Left half of an oil-filled gearbox on a carrier's driven axle. Datum: the axle's axis and the joint with the right half; depths run outward.
1. Shafts: countershaft 60.3 mm ahead and 38.0 up; motor shaft 100 ahead, level.
2. Bearings 47 x 12 (axle), 35 x 11 (countershaft), 26 x 8 (motor), inner faces at depth 36.5.
3. Gears turn inside: 125 mm across on the axle, 96 on the countershaft.
4. Motor: face at 60.5, spigot 36 x 6 with an O-ring round it, three M6 screws on a 136 circle at 75, 195 and 315 degrees, counted from the rear upward.
5. Axle tube: face at 74, spigot 48 x 13, four M8 screws at 40 x 78 (height).
6. Shaft seals 30 x 7 and 22 x 7.
7. The tube brings 138 N m of bending; the drive reacts with 230 N m.
8. No leaks, in mud. 300 a year.

Three parallel bearing seats in a closed, oil-tight shape call for a casting. At 300 a year a sand pattern pays and a pressure die does not. A356 casts tight.

The wall is 5 mm, with 1.5 degrees of draft, drawn taut round three circles of 67, 53 and 51 mm, so the axle gear keeps about 4 mm of air. Bosses inside carry the seats.

The seats are bored from the joint side, and the spigots and seal bores from outside. The tube's boss stands out to 74 mm with four ribs behind it. The bending puts 138 / (2 x 0.078) = 0.9 kN on each M8 screw in tension, and the threads are 14.5 mm deep.

Tube and motor threads are blind, so no screw opens a path for oil. Six lugs, 14 mm high, take M6 screws from the other half, and two dowel holes of 5.98 mm line up the bearing seats.

The model, in CadQuery:

```python
"""Left gearcase. z runs outward from the joint face; on the cart y is up and x points to the rear."""

import math
import cadquery as cq

BEARINGS = {"6000": (10, 26, 8), "6004": (20, 42, 12), "6005": (25, 47, 12), "6201": (12, 32, 10), "6202": (15, 35, 11), "6203": (17, 40, 12)}  # ISO 15
MOTOR_OFFSET = 100
MOTOR_SPIGOT = 36
MOTOR_SPIGOT_L = 6
MOTOR_PCD = 136
MOTOR_TURN = 75
MOTOR_EAR = 9
MOTOR_THREAD, MOTOR_DRILL, MOTOR_BOSS_Z = 14, 16.5, 39  # blind holes, so that no screw passes the O-ring
MODULE_1, PINION_TEETH, WHEEL_TEETH = 1, 15, 95
MODULE_2, COUNTER_TEETH, RING_TEETH = 1.5, 13, 82
TIGHT = 0.01
CASE_DEPTH = 60.5
CASE_INNER = 36.5
CASE_FLOOR = 52
CASE_BACK = 58
CASE_WALL = 5
CASE_DRAFT = 1.5
CASE_ROOM = (67, 53, 51)  # inner radii round axle, countershaft and motor
CASE_LUG_D, CASE_LUG_H, CASE_MIDDLE = 17, 14, (-45, 10)
CASE_SCREWS = [(74, 27), (61, -51), (-12, -78), (-130, -56), (-144, 45), (-9, 88)]
CASE_DOWELS = [(78, -14), (-91, 95)]
CASE_BOSS_D, CASE_BOSS_END, CASE_PAD_D, CASE_RIBS = 68, 74, 100, (-90, -30, 30, 90)
TUBE_SPIGOT = 48
TUBE_SPIGOT_L = 13
TUBE_BOLTS = (40, 78)
TUBE_EAR = 10
TUBE_THREAD = 14.5
TUBE_DRILL = 18
SHAFT_INNER_D = 18
CENTRES_1, CENTRES_2 = MODULE_1 * (PINION_TEETH + WHEEL_TEETH) / 2, MODULE_2 * (COUNTER_TEETH + RING_TEETH) / 2
COUNTER_U = (CENTRES_1**2 - CENTRES_2**2 - MOTOR_OFFSET**2) / (2 * MOTOR_OFFSET)
CASE_AXES = [(0, 0), (COUNTER_U, math.sqrt(CENTRES_2**2 - COUNTER_U**2)), (-MOTOR_OFFSET, 0)]  # axle, countershaft, motor


def polar(radius, angle, centre=(0, 0)):
    return (centre[0] + radius * math.cos(math.radians(angle)), centre[1] + radius * math.sin(math.radians(angle)))


SIDES = (-1, 1)


def belt(circles, z=0):
    """Lines and arcs drawn taut round circles (x, y, radius), listed anticlockwise."""
    pairs = list(zip(circles, circles[1:] + circles[:1]))
    normals = []
    for a, b in pairs:
        normals.append(math.degrees(math.atan2(b[1] - a[1], b[0] - a[0]) - math.acos((a[2] - b[2]) / math.dist(a[:2], b[:2]))))
    figure = cq.Workplane("XY", origin=(0, 0, z)).moveTo(*polar(circles[0][2], normals[-1], circles[0]))
    for k, (a, b) in enumerate(pairs):
        middle = normals[k - 1] + (normals[k] - normals[k - 1]) % 360 / 2
        figure = figure.threePointArc(polar(a[2], middle, a), polar(a[2], normals[k], a))
        if k < len(pairs) - 1:
            figure = figure.lineTo(*polar(b[2], normals[k], b))
    return figure.close()


def cone(centre, z, r1, r2, height):
    return cq.Workplane(obj=cq.Solid.makeCone(r1, r2, height, cq.Vector(*centre, z), cq.Vector(0, 0, 1)))


def grid(x, y, centre=(0, 0)):
    return [(centre[0] + i * x / 2, centre[1] + j * y / 2) for i in SIDES for j in SIDES]


def ring_of(d, count, start=0, centre=(0, 0)):
    return [polar(d / 2, start + 360 * k / count, centre) for k in range(count)]


def case_plan(wall):
    return belt([(x, y, r + wall) for (x, y), r in zip(CASE_AXES, CASE_ROOM)])


CASE_BOSSES, CASE_SLOPE = (62, 48, 44), math.tan(math.radians(CASE_DRAFT))  # bosses inside, round the three bearings
MOTOR_SCREWS = ring_of(MOTOR_PCD, 3, MOTOR_TURN, CASE_AXES[2])
MOTOR_BOSS_ROOTS = [(-70, 50), (-148, -13), (-53, -60)]  # where the boss of each motor screw runs into the case
TUBE_SCREWS = grid(*TUBE_BOLTS)


def flange_plan(over=0, z=0):
    """The outline of an axle tube's flange, and of the boss that it is screwed to."""
    (x, y), waist, ear = TUBE_SCREWS[-1], (0, 0, CASE_BOSS_D / 2 - 1 + over), TUBE_EAR + over
    return belt([waist, (x, y, ear), (-x, y, ear), waist, (-x, -y, ear), (x, -y, ear)], z)


def case_room():
    """The hollow that the core leaves."""
    room = case_plan(0).extrude(CASE_FLOOR, taper=CASE_DRAFT)
    for centre, d in zip(CASE_AXES, CASE_BOSSES):
        room = room.cut(cone(centre, CASE_INNER, d / 2, d / 2 + 20 * CASE_SLOPE, 20))
    room = room.faces(">Z").edges().fillet(3)
    for screw, root in zip(MOTOR_SCREWS[::2], MOTOR_BOSS_ROOTS[::2]):
        boss = belt([(*screw, MOTOR_EAR), (*root, MOTOR_EAR + 3)], CASE_FLOOR + 1)
        room = room.cut(boss.extrude(-(CASE_FLOOR + 1 - MOTOR_BOSS_Z), taper=CASE_DRAFT))
    return room


def case_casting():
    """One half as cast."""
    half = case_plan(CASE_WALL).extrude(CASE_BACK, taper=CASE_DRAFT).faces(">Z").edges().fillet(3.5)
    for x, y in CASE_SCREWS + CASE_DOWELS:
        root = polar(16, math.degrees(math.atan2(CASE_MIDDLE[1] - y, CASE_MIDDLE[0] - x)), (x, y))
        half = half.union(belt([(x, y, CASE_LUG_D / 2), (*root, 14)]).extrude(CASE_LUG_H, taper=CASE_DRAFT))
    lug = belt([(*MOTOR_SCREWS[1], MOTOR_EAR + 1), (*MOTOR_BOSS_ROOTS[1], MOTOR_EAR + 2)])
    half = half.union(lug.extrude(CASE_DEPTH, taper=CASE_DRAFT))
    rise = CASE_DEPTH - CASE_BACK
    for p in MOTOR_SCREWS[::2]:
        half = half.union(cone(p, CASE_BACK, MOTOR_EAR, MOTOR_EAR - 0.1 * rise, rise))
    half = half.cut(case_room())
    half = half.union(flange_plan(1, CASE_BACK).extrude(CASE_BOSS_END - CASE_BACK, taper=CASE_DRAFT))
    half = half.union(cone(CASE_AXES[2], CASE_BACK, CASE_PAD_D / 2, CASE_PAD_D / 2 - 0.1 * rise, rise))
    rib = (
        cq.Workplane("XY", origin=(0, 0, CASE_BACK - 1))
        .polyline([(28, -3), (63, -3), (63, 3), (28, 3)])
        .close()
        .workplane(offset=CASE_BOSS_END - 5 - (CASE_BACK - 1))
        .polyline([(28, -2.3), (32, -2.3), (32, 2.3), (28, 2.3)])
        .close()
        .loft()
    )
    for angle in CASE_RIBS:
        half = half.union(rib.rotate((0, 0, 0), (0, 0, 1), angle))
    return half


SEAL_W, AXLE_SEAL, PINION_SEAL = 7, (SHAFT_INNER_D, 30), (10, 22)
CASE_SOCKET, MOTOR_SOCKET = CASE_BOSS_END - TUBE_SPIGOT_L - 1, CASE_DEPTH - MOTOR_SPIGOT_L - 0.5
CASE_BEARINGS = ("6005", "6202", "6000")
DOWEL_HOLE = 5.98


def case_bores():
    """(centre, diameter, from, to) of every bore: seats and their reliefs, then what is bored from outside."""
    axle, _, motor = CASE_AXES
    inside = []
    for centre, name in zip(CASE_AXES, CASE_BEARINGS):
        _, d, width = BEARINGS[name]
        floor = CASE_INNER + width
        inside += [(centre, d + TIGHT, CASE_INNER, floor), (centre, d - 7, floor, floor + 1)]
    outside = [(axle, TUBE_SPIGOT, CASE_SOCKET, CASE_BOSS_END), (axle, AXLE_SEAL[1], CASE_SOCKET - SEAL_W, CASE_SOCKET)]
    outside += [(motor, MOTOR_SPIGOT, MOTOR_SOCKET, CASE_DEPTH), (motor, PINION_SEAL[1], MOTOR_SOCKET - SEAL_W, MOTOR_SOCKET)]
    return inside, outside, [(axle, 24), (motor, 13)]


inside, outside, through = case_bores()
case = case_casting()
for centre, d, start, end in inside + outside:
    case = case.cut(cq.Workplane("XY", origin=(*centre, start)).circle(d / 2).extrude(end - start))
for (centre, d, start, end), mouth in [(b, 0) for b in inside[::2]] + [(b, 1) for b in outside]:  # lead-ins
    case = case.cut(cone(centre, end - 0.5 if mouth else start, d / 2 + 0.5 * (not mouth), d / 2 + 0.5 * mouth, 0.5))

case = case.copyWorkplane(cq.Workplane("XY", origin=(0, 0, CASE_BOSS_END)))
for centre, d in through:
    case = case.pushPoints([centre]).hole(d)
case = (
    case.pushPoints(CASE_DOWELS)
    .hole(DOWEL_HOLE)
    .pushPoints(TUBE_SCREWS)
    .cboreHole(6.8, 8, TUBE_THREAD, TUBE_DRILL)
    .pushPoints(CASE_SCREWS)
    .hole(6)
    .copyWorkplane(cq.Workplane("XY", origin=(0, 0, CASE_DEPTH)))
    .pushPoints(MOTOR_SCREWS)
    .cboreHole(5, 6, MOTOR_THREAD, MOTOR_DRILL)
)

result = case
```
